- Joint pin at the knee of a breaker's spring-driven toggle.
- Positions are along the pin, from its middle, and equal on both sides (mm).
- Upper links: 1.1 to 2.6. Lower links: 12.6 to 14.1. All have 4.08 holes and must turn freely.
- Main springs: hooks of 1.8 wire at 7.7, which must not wander.
- Fixed side plates at 14.3 keep the stack together.
- Each spring pulls with 135 N when the breaker is on, and 185 N as the handle passes over. Each lower link adds 60 N in the same direction; the upper links carry the sum.
- The links are threaded on from both ends.
- 8,000 operations, greased; 50,000 pins a year.

Links slide on from both ends, so the pin can have no head. It is a plain 4 mm pin, 28.4 mm long, and the side plates keep it in place with 0.1 mm of play at each end.

The worst bending is at the upper links: 185 × 5.85 + 60 × 11.5 = 1,770 N mm, or about 280 MPa. That and the rubbing links call for a tough core with a hard skin, so I use 16MnCr5, case hardened 0.4 mm deep and ground.

Two grooves, 2 mm wide and 0.3 mm deep, hold the spring hooks at 7.7 mm. The 3.4 mm core left there sees about 150 MPa. A corner radius of 0.2 mm raises that about 1.8 times, to 270 MPa, so the grooves are loaded about as highly as the pin at the upper links; the hardened skin stands both. The model still has sharp corners there, and needs that 0.2 mm radius before the pin is made.

The pin is cropped from wire and its grooves are rolled, which wastes no material and cuts no fibres.

The model, in CadQuery:

```python
"""Knee pin. Grooved for the hooks of the main springs."""

import cadquery as cq

PLAY = 0.2
PIN_D = 4
HOOK_GROOVE = (3.4, 2)
FRAME_X = 14.3
SPRING_X = 7.7

half = FRAME_X - PLAY / 2
groove_d, width = HOOK_GROOVE

groove = (
    cq.Workplane("XY", origin=(0, 0, SPRING_X - width / 2))
    .circle(PIN_D)
    .circle(groove_d / 2)
    .extrude(width)
)

result = (
    cq.Workplane("XY")
    .cylinder(2 * half, PIN_D / 2)
    .cut(groove)
    .cut(groove.mirror("XY"))
)
```
